In a switch's rear, power supplies slide in side by side. This wall stands between them, stops one and holds its latch.

Datum: x0 at the wall's face toward the supply it stops (+x), port face (y), underside (z); mm.
- Floor top z1.21, with 2.4 rivets at x-4.6,y262/385/508. Cover underside z42.79; at one wall in three it has an M3 screw at x-4.6,y513.
- Supplies: 1 kg, 40 high, standing on the floor. Near sides at x0.25 and x-9.45. Seated, they fill y255 to 520.
- The +x supply must stop at y255. Its sprung catch projects 1.8 from its side, 8 high round z30, and bears rearward at y505.3.
- One wall in three has the case's side, not a supply, on its -x side. There, rail screw tips, 4 mm thick, may reach x-7.2 from the -x side at z37.2,y315.5/395.5/421/494.
- The gap between supplies must be shut at the rear, y520.
- 12,000 a year, indoors.

The gap between the supplies is 9.7 mm, so a channel fits: a web at x = 0 and flanges of 9.2 mm on floor and cover. Each supply then has 0.25 mm of play a side. The top flange turns down in a lip to z = 37.8, which guides the upper edge of the supply on the -x side.

The wall is galvanised steel, 0.91 mm, from a progressive die, which suits 12,000 a year and forms the details in the same run:
- a lanced tab, 18 mm high, stands 3.5 mm out of the web with its face at y = 255 and stops the supply;
- a window 8 x 10 ends at y = 506, which leaves the catch 0.7 mm of play;
- notches of 5.5 mm in the lip let the rail screws' tips pass;
- the web's rear end folds across the gap at y = 520.

The cover's screw finds its thread in an extruded collar, so the wall also supports the cover near its rear edge.

CAD program (FreeCAD, mm):

```python
"""Supply divider."""

import FreeCAD as App
import Part
from FreeCAD import Vector

DEPTH = 520
HEIGHT = 43.7
SKIN = 0.91
FLOOR = 1.21
BEND_R = 0.8
ROOF = HEIGHT - SKIN
CORNER = BEND_R + SKIN
COLLAR = {3: 1, 4: 1.3}
RIVET_HOLE = 2.5
RACK_YS, RACK_HOLE = (29, 106, 132, 214.5, 315.5, 395.5, 421, 494), 5.5
UPPER_Z = 37.2
SUPPLY, SUPPLY_FLANGE, SUPPLY_WALL_Y = (50.5, 265, 40), 9.2, 248.5
SUPPLY_END = DEPTH - SUPPLY[1]
SUPPLY_RIVET_YS = (262, 385, 508)
SUPPLY_STOP = (18, 4, 29)
SUPPLY_LIP = 4.5
LATCH_Y = 506
LATCH_Z = 30
LATCH_WINDOW = (8, 10)
FLANGE_HOLE = 4.6
REAR_SCREW_Y = 513


def block(xs, ys, zs):
    return Part.makeBox(
        xs[1] - xs[0], ys[1] - ys[0], zs[1] - zs[0], Vector(xs[0], ys[0], zs[0])
    )


def both(size, middle=0):
    return middle - size / 2, middle + size / 2


def direction(edge):
    return edge.tangentAt(edge.FirstParameter)


def round_channel(box, radius):
    """Round the edges along Y, except the one at the floor flange's free end."""
    middle = box.CenterOfMass
    edges = [
        e for e in box.Edges
        if abs(direction(e).y) > 0.5
        and (e.CenterOfMass.x > middle.x or e.CenterOfMass.z > middle.z)
    ]
    return box.makeFillet(radius, edges)


def round_rear(box, radius):
    """Round the upright edge between the web and the rear flange."""
    middle = box.CenterOfMass
    edges = [
        e for e in box.Edges
        if abs(direction(e).z) > 0.5
        and e.CenterOfMass.x > middle.x and e.CenterOfMass.y > middle.y
    ]
    return box.makeFillet(radius, edges)


end = DEPTH - CORNER - 1
ys = (SUPPLY_WALL_Y, end)

# A channel between two rear bays; x = 0 is the web's outer face.
inside = round_channel(
    block((SKIN - SUPPLY_FLANGE, -SKIN), ys, (FLOOR + SKIN, ROOF - SKIN)), BEND_R
)
# the lip guides a supply
mouth = block(
    (-SUPPLY_FLANGE, SKIN - SUPPLY_FLANGE), ys, (FLOOR + SKIN, ROOF - SKIN / 2 - SUPPLY_LIP)
)
channel = round_channel(block((-SUPPLY_FLANGE, 0), ys, (FLOOR, ROOF)), CORNER)
channel = channel.cut(inside).cut(mouth)

for y in SUPPLY_RIVET_YS:
    channel = channel.cut(
        Part.makeCylinder(RIVET_HOLE / 2, SKIN, Vector(-FLANGE_HOLE, y, FLOOR))
    )

# Extruded and tapped hole.
divider_top = Vector(-FLANGE_HOLE, REAR_SCREW_Y, ROOF)
down = Vector(0, 0, -1)
collar = Part.makeCylinder((3 + SKIN) / 2, SKIN + COLLAR[3], divider_top, down)
screw_hole = Part.makeCylinder(3 / 2, SKIN + COLLAR[3], divider_top, down)
channel = channel.fuse(collar).cut(screw_hole)

# Rear flange, bent from the web.
flange_zs = (FLOOR + CORNER, ROOF - CORNER)
rear = round_rear(block((-SUPPLY_FLANGE, 0), (end, DEPTH), flange_zs), CORNER).cut(
    round_rear(block((-SUPPLY_FLANGE, -SKIN), (end, DEPTH - SKIN), flange_zs), BEND_R)
)
wall = channel.fuse(rear).removeSplitter()

# Supply stop: a tab cut on three sides and bent out of the web.
stop_w, stop_length, stop_z = SUPPLY_STOP
root_x, root_y = -SKIN / 2, SUPPLY_END - SKIN / 2
stop_window = block((-SKIN, 0), (root_y, root_y + stop_length), both(stop_w, stop_z))
stop_root = Part.makeCylinder(SKIN / 2, stop_w, Vector(root_x, root_y, stop_z - stop_w / 2))
stop_tab = block((root_x, root_x + stop_length), both(SKIN, root_y), both(stop_w - 0.1, stop_z))
wall = wall.cut(stop_window).fuse(stop_root).fuse(stop_tab)

# latch seat
wall = wall.cut(
    block((-SKIN, 0), (LATCH_Y - LATCH_WINDOW[0], LATCH_Y), both(LATCH_WINDOW[1], LATCH_Z))
)

# the rack screws' tips pass the lip
for y in RACK_YS:
    if y > SUPPLY_WALL_Y:
        wall = wall.cut(
            block(
                (-SUPPLY_FLANGE, SKIN - SUPPLY_FLANGE),
                both(RACK_HOLE, y),
                both(RACK_HOLE, UPPER_Z),
            )
        )

result = wall.removeSplitter()
Part.show(result)
```
